A lithium pouch cell weighing 9.4 g with its protection board has to stay put on the flat ABS floor of a cat toy, through play and a parcel drop taken as 100 g, yet come off by hand when it is replaced. The pouch is 33 mm long, 30 mm wide and 5 mm thick, with its long edges rounded 1.8 mm, and ribs on the floor stand 31.3 mm apart on either side of it. The protection board sticks out 4 mm at one end of the pouch, and the gearbox wall stands 2.8 mm from the other. This part goes between the pouch and the floor; it must not press hard points into the pouch, and 60,000 are needed a year.

A clamp or clip would put hard edges on a soft pouch, so I stick it down on self-adhesive foam, cut from strip on a steel-rule die.

The pouch's flat underside is 30 − 2 x 1.8 = 26.4 mm wide. A pad 24 mm wide stays on the flat, and 28 mm of length leaves 2.5 mm at each end. The gap there is only 1 mm high, too low for a finger, and prying could bend the pouch or tear at its protection board. So the cell is unplugged, and a strong thread, looped behind the end by the gearbox, is drawn to and fro by hand through the foam towards the protection board. That frees the cell without bending it. The ribs take sideways knocks, so the tape has to hold the cell down and endwise.

At 100 g the cell pulls with 0.0094 x 981 = 9.2 N. Over about 670 mm² that is 0.014 N/mm², which is light work for foam tape.

It is 1 mm thick, enough to even out small marks in the moulded floor. The corners are rounded 2 mm, because square ones lift first.

CAD program (build123d, mm):

```python
"""Cell tape."""

from build123d import *

TAPE_L, TAPE_W, TAPE_T = 28, 24, 1


def oblong(width, length, radius=0, at=(0, 0)):
    with BuildSketch() as outline:
        with Locations(at):
            RectangleRounded(width, length, radius) if radius else Rectangle(width, length)
    return outline.sketch


def prism(outline, z0, z1, draft=0, mode=Mode.ADD):
    """The outline stands at z0 and narrows towards z1."""
    face, way = outline.face(), Vector(0, 0, abs(z1 - z0))
    face = face if face.normal_at().Z > 0 else -face
    solid = Solid.extrude_taper(face, way, draft) if draft else Solid.extrude(face, way)
    add((solid if z1 > z0 else solid.mirror(Plane.XY)).moved(Location((0, 0, z0))), mode=mode)


with BuildPart() as tape:
    prism(oblong(TAPE_L, TAPE_W, 2), 0, TAPE_T)

result = tape.part
```
